The lift cylinder of our manipulator swings on a pin at its rear, and this piece links the pin's boss to the cylinder's mounting plate. Take the pin's axis as datum. The boss is 90 mm in diameter and lies across the arm. The plate's face stands 128 mm ahead; it is 180 mm square with a 65.5 mm hole in its middle for the cylinder's spigot.

The cylinder pushes back along its axis with up to 14 kN and swings 31° up and down. While swinging, the piece passes through a slot in a 2 mm cover that stands 58 to 60 mm ahead of the pin. The slot is 26 mm wide, open at the top, and ends 119 mm below the pin. We make 60 a year.

The push lies in one plane, so a single flat plate on the cylinder's centre line does the job. I cut it by laser from 20 mm S355. In the 26 mm slot that leaves 3 mm a side.

Round the boss the plate has a 62 mm radius and a 90.4 mm hole, so the boss slides in with 0.2 mm all round for welding. The rim is 16.8 mm wide: 14,000 / (2 × 16.8 × 20) = 21 MPa.

Toward the mounting plate it widens to 140 mm. The 65.5 mm spigot hole takes the middle of that foot away, but 37 mm still stands on solid plate at each end. A wider foot would soon touch the cover: at 31° down, the lower edge passes the slot's end by about 2 mm.

CAD program (CadQuery, mm):

```python
"""Mount lug."""

import cadquery as cq

BOSS_D = 90
MOUNT_REACH = 128
LUG_T = 20
LUG_FOOT = 140
LUG_EYE = 62
COPE_PLAY = 0.2


lug = (
    cq.Workplane("XY")
    .moveTo(-MOUNT_REACH, -LUG_FOOT / 2)
    .lineTo(0, -LUG_EYE)
    .threePointArc((LUG_EYE, 0), (0, LUG_EYE))
    .lineTo(-MOUNT_REACH, LUG_FOOT / 2)
    .close()
    .moveTo(0, 0)
    .circle(BOSS_D / 2 + COPE_PLAY)
    .extrude(LUG_T)
)

result = lug
```
